A lifting deck on our crawler slides on four upright rods, and this is the rod. A separate screw mechanism carries the weight; the rods only keep the deck in line.

Heights are from the top of the base plate.
- **Foot:** a ring with a 16.05 mm bore, from 0 to 10.
- **Fixing:** an M8 screw comes up through the plate and enters the rod by 15 mm.
- **Bushes:** two lined bushes of 16 mm bore, together 50 mm long. They span 72 to 122 with the deck down and 272 to 322 with it up.
- **Spring:** a coil with an 18 mm inside diameter surrounds the rod below the deck.

Allow 130 N sideways on each rod with the deck at the top. Grit and oil are present. Nothing stands above the rod. Eighty a year.

Lined bushes want a hard, ground surface, so I buy the rod as precision shaft and only cut, chamfer and tap it. The 16 mm diameter comes from the bushes and leaves 1 mm all round inside the spring.

Hollow shaft saves weight. I drew its bore at 6.8 mm, the tapping size for M8, but 16 mm hollow shaft is stocked with a 7 mm bore. The bore must be changed to 7 mm before the rod is ordered. M8 tapped in it keeps about 74% of its thread depth, which over 15 mm still holds more than the screw does. The thread runs 18 mm deep for a screw that enters by 15 mm.

At the top, 130 N acts about 287 mm above the foot and gives 37 N m. The section at the foot, weakened by the thread, has a modulus of about 377 mm³, so the stress is near 100 MPa.

The bushes rise to 322 mm. A length of 330 mm keeps them fully on the rod, with a 1 mm chamfer at the top to lead them on during assembly.

The model, in build123d:

```python
"""Guide rod."""

import math
from build123d import *

ROD_D = 16
ROD_BORE = 6.8
ROD_L = 330
Z = Vector(0, 0, 1)
ADD = Mode.ADD
CUT = Mode.SUBTRACT


def facing(point, way, x_dir=None):
    return Plane(origin=point, z_dir=way, x_dir=x_dir).location


def outline(corners):
    """A face through corners (u, v), or (u, v, radius) where the corner is rounded."""
    spots, ends, edges = [Vector(c[0], c[1]) for c in corners], [], []
    for k, (corner, p) in enumerate(zip(corners, spots)):
        if len(corner) < 3 or not corner[2]:
            ends.append((p, None, p))
            continue
        a, b = (spots[k - 1] - p).normalized(), (spots[(k + 1) % len(spots)] - p).normalized()
        half = math.acos(a.dot(b)) / 2
        run = corner[2] / math.tan(half)
        ends.append((p + a * run, p + (a + b).normalized() * (corner[2] / math.sin(half) - corner[2]), p + b * run))
    for (start, mid, end), following in zip(ends, ends[1:] + ends[:1]):
        if mid is not None:
            edges.append(Edge.make_three_point_arc(start, mid, end))
        if (following[0] - end).length > 1e-6:
            edges.append(Edge.make_line(end, following[0]))
    face = Face(Wire(edges))
    return face if face.normal_at().Z > 0 else -face


def turned(corners, mode=ADD):
    """Revolves corners (radius, z) about z."""
    with BuildSketch(Plane.XZ) as sketch:
        add(outline(corners))
    revolve(sketch.sketch, Axis.Z, mode=mode)


def holes(points, way, profile):
    """Cuts a hole of profile (radius, depth) at each point of the face that looks along way."""
    rim = [(0, 0, 0), *((r, 0, -depth) for r, depth in profile), (0, 0, -profile[-1][1])]
    tool = Solid.revolve(Face(Wire.make_polygon(rim)), 360, Axis.Z)
    with Locations(*[facing(p, way) for p in points]):
        add(tool, mode=CUT)


def drilled(d, points, way, depth):
    holes(points, way, [(d / 2, 0), (d / 2, depth)])


def tapped_through(m, points, way, depth):
    drilled(m, points, way, depth)


with BuildPart() as rod:
    turned([(ROD_BORE / 2, 0), (ROD_D / 2, 0), (ROD_D / 2, ROD_L - 1), (ROD_D / 2 - 1, ROD_L), (ROD_BORE / 2, ROD_L)])
    tapped_through(8, [(0, 0, 0)], -Z, 18)

result = rod.part
```
